In a field robot's geared wheel hub, this part joins a motor's magnet ring to the sun gear and turns round a fixed axle at up to 335 rpm, with 30 N m peak; eight are needed a year. Measured along the axle from the gear-side face of two 6804 bearings (32 mm outside, 14 mm long together), the magnet ring, 158 mm outside with its own steel back, runs from 4 to 44 mm, the sun's 29 mm knurled spigot enters from -9 to -0.5 mm, and a 3 mm brake disc with a 42.2 mm hole and flats 38.2 mm apart sits at 6 mm and passes 8 N m. The drum outside has a 172 mm bore, planet pins reach to -8.8 mm at radii of 40 to 59 mm, the windings start at 1 mm, and the motor's air gap is about 1 mm.

The air gap decides the process: the magnet seat and bearing bore must share one axis, so both are turned in one chucking. The magnet ring has its own steel back, so the bell needn't carry flux and can be 6061-T6 aluminium.

It is a cup 166 mm outside, which leaves 3 mm to the drum. The rim is 4 mm thick round the ring, which is glued against a 2 mm shoulder. The 4 mm floor lies between the planet pins and the windings, with about 3 mm free on each side. On the gear side a short boss takes the sun's spigot in a 29 mm press bore.

The hub is 42 mm across and holds both bearings in one 14 mm deep seat. Two milled flats, 38 mm apart, drive the brake disc, so no key or spline is needed. The disc stays free to slide along them when the brake opens.

The part in CadQuery (millimetres):

```python
"""Rotor bell. z runs along the axle, away from the gears; the bearings' gear-side face lies at z = -2."""

from math import hypot
import cadquery as cq

GEAR_OUT = -11
ROTOR_BEARING_Z = -2
MAGNET_Z = 2
STACK = 36
BELL_RIM = MAGNET_Z + STACK + 4
BELL_HUB = 42
BELL_FLATS = 38


def chamfered(profile):
    """A turned profile of (r, z) corners; a third number chamfers that corner."""
    out = []
    for k, p in enumerate(profile):
        if len(p) == 2:
            out.append(p)
            continue
        r, z, c = p
        for q in (profile[k - 1], profile[(k + 1) % len(profile)]):
            f = c / hypot(q[0] - r, q[1] - z)
            out.append((r + (q[0] - r) * f, z + (q[1] - z) * f))
    return out


BELL_PROFILE = [(14.5, GEAR_OUT, 0.3), (20, GEAR_OUT, 0.5), (20, -8), (83, -8, 1), (83, BELL_RIM, 0.5), (79, BELL_RIM, 0.5), (79, MAGNET_Z), (77, MAGNET_Z), (77, -4), (BELL_HUB / 2, -4), (BELL_HUB / 2, 12),
                (15.99, 12, 0.5), (15.99, ROTOR_BEARING_Z), (14.5, ROTOR_BEARING_Z)]

bell = cq.Workplane("XZ").polyline(chamfered(BELL_PROFILE)).close().revolve(360, (0, 0, 0), (0, 1, 0))

# two flats drive the brake's disc
flats = (
    cq.Workplane("XY")
    .pushPoints([(0, side * (BELL_FLATS / 2 + 2)) for side in (-1, 1)])
    .rect(BELL_HUB, 4)
    .extrude(12)
)

result = bell.cut(flats)
```
